A field robot's deck is a welded frame. This member runs fore and aft between the front and rear beams and carries the bars from which the working tool hangs.

- Beams: 40 mm square, with facing sides 840 mm apart. The member is welded between them, flush above and below.
- Datum: the member's front end.
- A 2 mm deck plate lies on top and is attached along the centreline at 190, 440, 640 and 820 mm.
- Two cross bars press against the underside at 320 and 560 mm. Each is held by one vertical M6 bolt on the centreline, which is tightened through the member.
- Worst load: 880 N down at 320 mm together with 760 N up at 560 mm.
- Outdoors in rain. The finished weldment goes through a wet surface treatment.
- 60 a year.

Flush joints with 40 mm beams settle the outside size, so I take 40 mm square 6061-T6 tube with 2 mm walls, sawn to 840 mm. It is the grooved profile, with the grooves on the sides.

With the ends taken as simple supports, the two loads bend it by 93 N m at the front bolt. Less the bolt's holes, the section there sees about 32 MPa.

An M6 bolt tightened across a hollow tube would pull its walls in. The top wall is therefore opened to 10.2 mm, so that a 10 mm sleeve can stand on the bottom wall, which has only a 6.6 mm hole. Four 4.1 mm holes in the top take blind rivets for the plate, since nobody can reach inside.

Welding closes both ends, so a 5 mm hole underneath, 15 mm from each end, lets out weld gas, treatment bath and rain. All other holes are drilled after welding, in the jig, so that heat doesn't shift them.

The model, in OpenSCAD:

```openscad
// Deck rail: z runs back from its front end, and y is up.
//
// RIVET_Y and BAR_Y count from the front beam's front face, 40 mm further forward.

$fn = 96;
eps = 1;

CLEAR_M6 = 6.6;  // clearance hole, ISO 273 medium
DECK_L = 920;
BEAM = 40;
WALL = 2;
RIBS = 7;
RIB_PITCH = 5;
RIB_W = 4;
RIB_DEEP = 0.4;
SIDE_BEAM_L = DECK_L - 2 * BEAM;
RIVET_Y = [230, 480, 680, 860];
RIVET_HOLE = 4.1;
BAR_Y = [360, 600];
SLEEVE_D = 10;
SLEEVE_PLAY = 0.2;
DRAIN = 5;
DRAIN_END = 15;

module down_through(size, z, d, depth) {
    translate([0, size / 2 + eps, z])
        rotate([90, 0, 0])
            cylinder(d = d, h = depth + 2 * eps);
}

module up_through(size, z, d, depth = WALL) {
    translate([0, -size / 2 - eps, z])
        rotate([-90, 0, 0])
            cylinder(d = d, h = depth + 2 * eps);
}

// The near wall is opened for a sleeve, which stands on the far wall.
module sleeved(size, z, d) {
    down_through(size, z, d, size);
    down_through(size, z, SLEEVE_D + SLEEVE_PLAY, WALL);
}

module deck_rail_holes() {
    for (y = RIVET_Y)
        down_through(BEAM, y - BEAM, RIVET_HOLE, WALL);
    for (z = [DRAIN_END, SIDE_BEAM_L - DRAIN_END])
        up_through(BEAM, z, DRAIN);
    for (y = BAR_Y)
        sleeved(BEAM, y - BEAM, CLEAR_M6);
}

// Outline of the extruded tube, grooved on its two faces w wide.
module ribbed_outline(w, h) {
    face = concat(
        [[-w / 2, h / 2 - RIB_DEEP], [RIB_DEEP - w / 2, h / 2]],
        [for (k = [0 : RIBS - 1], p = [[-RIB_W / 2, 0], [0, -RIB_DEEP], [RIB_W / 2, 0]])
            [(k - (RIBS - 1) / 2) * RIB_PITCH + p[0], h / 2 + p[1]]],
        [[w / 2 - RIB_DEEP, h / 2], [w / 2, h / 2 - RIB_DEEP]]
    );
    polygon(concat(face, [for (p = face) -p]));
}

difference() {
    linear_extrude(height = SIDE_BEAM_L)
        difference() {
            rotate(90) ribbed_outline(BEAM, BEAM);
            square(BEAM - 2 * WALL, center = true);
        }
    deck_rail_holes();
}
```
